Two swinging rotor arms meet one side of a spraying drone's frame in this bracket. With x from its middle, y outward from the frame's face and z from the arms' axis, it is held by four M5 at x ±66, z -44 and 6; each arm turns on an upright 10 mm shoulder screw, 60 long with a 1 mm shim under its head, at x ±26, y 33, and its root is 52 wide and 48 high over the bearing flanges. An arm stands 33° outward from x in flight and lies along x when packed, locked in both places by a 6 mm pin 34 mm from the pivot and stopped open by an 8 mm pressed-in post, 40 mm along the arm and 30 to its outer side; leads pass to 28 mm seals at x ±29, z 0, and each rotor lifts 180 N at 601 mm from its pivot, outdoors and wet, on 600 brackets a year.

Each arm bends its hinge with 180 N x 601 mm = 108 N m, so the pivot screw needs a hold above and below the root. A back with two cheeks gives that, and its section is constant: I extrude it in 6061-T6, saw it to 152 mm and mill what must be exact.

The cheeks are 3.5 mm thick and thicken to 6 at the pivots. There, lands are milled 48.04 mm apart, and the screw's nut draws them onto the bearing flanges. Their middles are 54 mm apart, so each takes 2.0 kN, or 33 MPa in the upper hole. The shim ends the screw's shoulder 1 mm inside the lower hole, so that the nut can draw; the 5 mm left there bear 40 MPa, which is little for 6061-T6.

The back is 7 mm thick, which puts its face 26 mm from the pivots. That is half the root's width, so the back itself stops a folded arm. The cheeks reach 91 mm out to hold the stop posts. A 104 x 36 window passes the leads, and metal between the arms and between the lower screws is cut away.

CAD program (CadQuery, mm):

```python
"""Hinge bracket, drawn in its place on the drone: the frame's face is at y = -170, outward is -y, and the arms' axis is at z = 492."""

from math import cos, radians, sin
import cadquery as cq

FRAME_Y = 170
BEAM_X = 66
BEAM_BOLT_Z = (448, 498)
WINDOW = (104, 36)
WINDOW_Z = 492
ARM_Z = 492
ARM_ANGLE = 33
PIVOT_X = 26
PIVOT_Y = 203
ROOT_D = 52
ROOT_H = 46
PIVOT_D = 10
BUSH_FLANGE = 1
BRACKET_X, BRACKET_BACK, BRACKET_LOW, BRACKET_REACH, BRACKET_H, CHEEK = 76, 7, 436, 261, 60, 3.5
LAND_W = 20
LAND_RAMP = 4
LAND_GAP = ROOT_H + 2 * BUSH_FLANGE + 0.04
BRACKET_NOTCH, BRACKET_ARCH, SINK_D = (27, 228), (54, 459), 11.2  # SINK_D: head of ISO 10642 M5
LOCK_X = 34
LOCK_HOLE = 6.1
LOCK_SPOT = (11, 0.8)
STOP_X = 40
STOP_D = 8
CLEAR = {3: 3.4, 4: 4.5, 5: 5.5, 6: 6.6}  # clearance holes


def along_arm(distance, outward=0):
    """A place by an arm that points to +x and +y: along it from the pivot, and to its outer side. both_arms carries it over to this bracket, at -y."""
    c, s = cos(radians(ARM_ANGLE)), sin(radians(ARM_ANGLE))
    return PIVOT_X + distance * c - outward * s, PIVOT_Y + distance * s + outward * c


def rounded(corners):
    """A sketch from (x, y) or (x, y, radius) corners."""
    sketch = cq.Sketch().polygon([c[:2] for c in corners + corners[:1]])
    for x, y, radius in (c for c in corners if len(c) > 2):
        sketch = sketch.vertices(cq.selectors.NearestToPointSelector((x, y, 0))).fillet(radius).reset()
    return sketch


BEAM_BOLTS = [(s * BEAM_X, z) for s in (1, -1) for z in BEAM_BOLT_Z]


def cable_window():
    return cq.Sketch().rect(*WINDOW).vertices().fillet(8).reset()


def bracket_section(stock=0):
    """The extruded section, in (y, z): a back with two cheeks, each with a land at the pivots. stock: what is milled off the lands."""
    back, tip, near, far = -FRAME_Y - BRACKET_BACK, -BRACKET_REACH - 1, -PIVOT_Y + LAND_W / 2, -PIVOT_Y - LAND_W / 2
    outer, inner, land = BRACKET_H / 2, BRACKET_H / 2 - CHEEK, LAND_GAP / 2
    rise = stock * LAND_RAMP / (inner - land)
    cheek = [(tip, outer), (tip, inner), (far - LAND_RAMP, inner), (far + rise, land - stock), (near - rise, land - stock), (near + LAND_RAMP, inner), (back, inner, 3)]
    return [(-FRAME_Y, BRACKET_LOW, 1), (-FRAME_Y, ARM_Z + outer, 1), *((y, ARM_Z + s * z, *r) for s in (1, -1) for y, z, *r in cheek[::s]),
            (back, ARM_Z - outer, 3), (back, BRACKET_LOW, 1)]


def bracket_arch():
    x, z = BRACKET_ARCH
    return rounded([(-x, BRACKET_LOW - 10), (x, BRACKET_LOW - 10), (x, z, 10), (-x, z, 10)])


def both_arms(point):
    return [(s * point[0], -point[1]) for s in (1, -1)]


LOCK_HOLES = both_arms(along_arm(LOCK_X)) + both_arms((PIVOT_X + LOCK_X, PIVOT_Y))  # open and folded

half = [(BRACKET_X + 1, 0), (BRACKET_X + 1, -200), (BRACKET_X - 2, -206, 8), (BRACKET_X - 2, -234, 12), (BRACKET_X - 24, -BRACKET_REACH, 12),
        (BRACKET_NOTCH[0] + 6, -BRACKET_REACH, 6), (BRACKET_NOTCH[0] - 10, -BRACKET_NOTCH[1], 10)]
outline = cq.Workplane("XY").placeSketch(rounded(half + [(-x, *rest) for x, *rest in half[::-1]])).extrude(600)

bracket = (
    cq.Workplane("YZ")
    .placeSketch(rounded(bracket_section()))
    .extrude(BRACKET_X, both=True)
    .intersect(outline)
)
bracket = (
    bracket.copyWorkplane(cq.Workplane("XY", origin=(0, 0, ARM_Z + BRACKET_H / 2)))
    .pushPoints(both_arms(along_arm(0)))
    .hole(PIVOT_D)
    .pushPoints(both_arms(along_arm(STOP_X, (ROOT_D + STOP_D) / 2)))
    .hole(STOP_D)
    .pushPoints(LOCK_HOLES)
    .cboreHole(LOCK_HOLE, *LOCK_SPOT)
)
bracket = (
    bracket.cut(cq.Workplane("XZ", origin=(0, 0, WINDOW_Z)).placeSketch(cable_window()).extrude(200))
    .cut(cq.Workplane("XZ").placeSketch(bracket_arch()).extrude(200))
)
bracket = (
    bracket.copyWorkplane(cq.Workplane("XZ", origin=(0, -FRAME_Y - BRACKET_BACK, 0)))
    .pushPoints(BEAM_BOLTS)
    .cskHole(CLEAR[5], SINK_D, 90, depth=10)
)

result = bracket
```
